We need the fixed half of a snap catch for the battery hatch of a survey drone. One sits at each end of the hatch, 240 a year.

Datum: hatch centre, on the top face of the body's flat rim. The shell is 1.3 mm thick. Its opening ends 148.5 mm out; the roof stays flat to 161 mm, then falls away at about 48 degrees. The hatch has a springy tongue 22 mm wide, with its outer face 144.6 mm out. A barb on it reaches 146.8 mm, and the barb's upper edge lies 24 mm below the rim when shut. The barb must be led in as the hatch is pressed down.

The seal pushes the hatch up with about 30 N, shared by both catches. At the tail, an M3 thumb screw comes down through the roof 156 mm out and needs a thread of 4 mm length. Round the screw the hatch has a foot 0.5 mm high, which stands on the roof when it is shut. Outdoor use, with dew.

The keeper has to hang under a thin skin and offer an edge 24 mm lower down. I make it a 24 mm wide block, sintered in PA12, because a ramp, a foot and a sloping back come out in one piece without a tool.

Its top is glued flat under the rim. The back follows the falling roof with a 0.3 mm gap, so only the flat face locates it, and a 1 mm chamfer clears the formed corner of the shell.

The front is a ramp that comes inwards by 2.5 mm on its way down, from 147.5 to 145 mm. It bends the tongue gradually. Below the foot the barb springs out and has 146.8 - 145 = 1.8 mm of hold. Each catch carries only about 15 N. At the tail, though, the hatch's foot stops it just as the barb's upper edge comes level with the keeper's lower one, both 24 mm down. Sintered parts vary by some 0.3 mm, so that barb may not get under. I ask the hatch's designer to leave off this 0.5 mm foot. The hatch can then be pressed 0.5 mm further, until it lies on the rim, and the screw holds it there. Should keeper and hatch both be 0.3 mm out the wrong way, 0.6 - 0.5 = 0.1 mm is still missing, at the nose as at the tail; then 0.2 mm is filed off the lower edge of that keeper.

A 4 mm hole, 6 mm deep, takes a heat-set M3 insert at the tail. A 2 mm chamfer would come within 0.1 mm of its mouth, a lip too thin for a hot insert. The 1 mm chamfer leaves 1.1 mm there and still clears an inside radius of 3 mm in the shell's corner. Both keepers have the hole, so there is one part to stock.

CAD program (CadQuery, mm):

```python
"""Hatch keeper. Glued under the flat rim, clear of the falling roof; heights count from the rim. The hatch's barb rides down the ramp and catches under the foot."""

from math import hypot, radians, tan
import cadquery as cq

BOND = 0.1  # play of a bonded seat
SHELL_WALL, SHELL_DRAFT = 1.3, 1.5
SHELL_H = 128
FLAT_R, NOSE_H = 191, 97  # the six flats between the arms
RIM_POINTS = ((12, 161), (30, 158), (59, 151), (113, 126))
KEEPER_Y = 145
KEEPER_Z = 24
KEEPER_RAMP, KEEPER_REACH, KEEPER_GAP = 2.5, 26, 0.3
HATCH_LOCK_Y = 156
INSERT_D, INSERT_L = 4, 4  # heat-set, M3

top, edge = -SHELL_WALL - BOND, -RIM_POINTS[0][1]
# the roof falls from the rim's edge to the nose: so far out, and so far down
run = FLAT_R - NOSE_H * tan(radians(SHELL_DRAFT)) + edge
drop = SHELL_H - NOSE_H
clearance = (SHELL_WALL + KEEPER_GAP) * hypot(run, drop)
back = -KEEPER_Y - KEEPER_REACH
roof_y = edge + (top * run + clearance) / drop  # where the roof's clearance meets the top
roof_z = ((back - edge) * drop - clearance) / run  # and where it meets the back

result = (
    cq.Workplane("YZ")
    .polyline([
        (-KEEPER_Y, -KEEPER_Z),
        (-KEEPER_Y, 2 - KEEPER_Z),
        (-KEEPER_Y - KEEPER_RAMP, top),
        (roof_y, top),
        (back, roof_z),
        (back, 8 - KEEPER_Z),
        (-KEEPER_Y - 4, -KEEPER_Z),
    ])
    .close()
    .extrude(RIM_POINTS[0][0], both=True)
    .faces(">Z").edges("<Y").chamfer(1)  # clears the formed corner, and leaves a lip round the insert
    .faces(">Z").workplane(origin=(0, -HATCH_LOCK_Y, top))  # the tail's keeper takes the insert of the hatch's lock
    .hole(INSERT_D, INSERT_L + 2)
)
```
